A 4.4 mm steel tube lies on the floor of a pocket in a ball nut and must be held down firmly, so that it doesn't rattle as balls run through it. The origin is the middle of the floor.

The pocket is 33 × 25 mm, with 3.5 mm corner radii. Seen from above, the tube crosses the middle at 31 degrees anticlockwise from the long side, and its straight part is 18 mm long. With u along the tube and v across it, to the left of u, there are M2.5 threads in the floor at u −8, v 8 and at u 8, v −8. Screws may go no more than 2.5 mm into them, since the nut's bore lies below. A payload plate may cover the pocket 14 mm above the floor.

The tube's diameter varies a little. Grease and oil are present. We use 3,000 a year.

A strap that is stiff and exactly as high as the tube would either rattle or not seat. This one is bent from 0.5 mm stainless sheet with a free height of 4.1 mm under its crown, 0.3 mm less than the tube. Screwed down, it springs and keeps pressing, and that takes up small differences in the tube.

It is a hat section with 70 degree flanks and a foot on each side. A plain rectangle reaching 11 mm each way would put two corners 15.1 mm from the pocket's long centre line, where the wall is at 12.5 mm. So each foot is cut back on a slant and reaches only towards its own screw, and the strap looks the same after half a turn.

The blank is laser cut, which needs no blanking die at 3,000 a year, and then formed. With M2.5 × 3 screws the thread goes 2.5 mm into the floor.

CAD program (build123d, mm):

```python
"""Tube clamp. Hat-shaped strap over the return tube."""

import math
from build123d import *

CLEARANCE_D = {2.5: 2.9, 3: 3.4, 4: 4.5, 5: 5.5}
TUBE_D = 4.4
CLAMP_T, CLAMP_BEND_R, CLAMP_SLOPE, CLAMP_CROWN = 0.5, 0.8, 70, 2.8
CLAMP_H = TUBE_D - 0.3  # free height: screwed down, the strap bends and presses the tube onto its seats
CLAMP_HALF, CLAMP_SHORT, CLAMP_TOE, CLAMP_TOE_R = 11, 6, 5, 2
CLAMP_HOLE = 8
CLAMP_SCREW_M = 2.5
CLAMP_CURVE = 2 * CLAMP_BEND_R + CLAMP_T
CLAMP_FLANK = (CLAMP_H - CLAMP_CURVE * (1 - math.cos(math.radians(CLAMP_SLOPE)))) / math.sin(math.radians(CLAMP_SLOPE))
CLAMP_FOOT = CLAMP_CROWN / 2 + CLAMP_CURVE * math.sin(math.radians(CLAMP_SLOPE)) + CLAMP_FLANK * math.cos(math.radians(CLAMP_SLOPE))
SIDES = (1, -1)
CLAMP_PLAN = [(s * x, s * y) for s in SIDES for x, y in (
    (CLAMP_SHORT, CLAMP_CROWN / 2), (CLAMP_SHORT, CLAMP_FOOT), (-CLAMP_TOE, CLAMP_HALF), (-CLAMP_HALF, CLAMP_HALF), (-CLAMP_HALF, CLAMP_CROWN / 2))]
CLAMP_HOLES = [(-s * CLAMP_HOLE, s * CLAMP_HOLE) for s in SIDES]

crown, inner, outer = CLAMP_CROWN / 2, CLAMP_BEND_R, CLAMP_BEND_R + CLAMP_T
with BuildPart() as clamp:
    with BuildSketch(Plane.YZ):
        with BuildLine():
            for z, top_r, foot_r in ((0, inner, outer), (CLAMP_T, outer, inner)):
                top = Line((0, CLAMP_H + z), (crown, CLAMP_H + z))
                knee = JernArc(top @ 1, top % 1, top_r, -CLAMP_SLOPE)
                flank = PolarLine(knee @ 1, CLAMP_FLANK, -CLAMP_SLOPE)
                heel = JernArc(flank @ 1, flank % 1, foot_r, CLAMP_SLOPE)
                Line(heel @ 1, (CLAMP_HALF, z))
            Line((0, CLAMP_H), (0, CLAMP_H + CLAMP_T))
            Line((CLAMP_HALF, 0), (CLAMP_HALF, CLAMP_T))
        make_face()
        mirror(about=Plane.YZ)
    extrude(amount=CLAMP_HALF, both=True)
    with BuildSketch() as plan:
        Polygon(*CLAMP_PLAN, align=None)
        toes = plan.vertices().group_by(Axis.Y)
        fillet(toes[0] + toes[-1], CLAMP_TOE_R)
        with Locations(*CLAMP_HOLES):
            Circle(CLEARANCE_D[CLAMP_SCREW_M] / 2, mode=Mode.SUBTRACT)
    extrude(amount=TUBE_D + CLAMP_T, mode=Mode.INTERSECT)

result = clamp.part
```
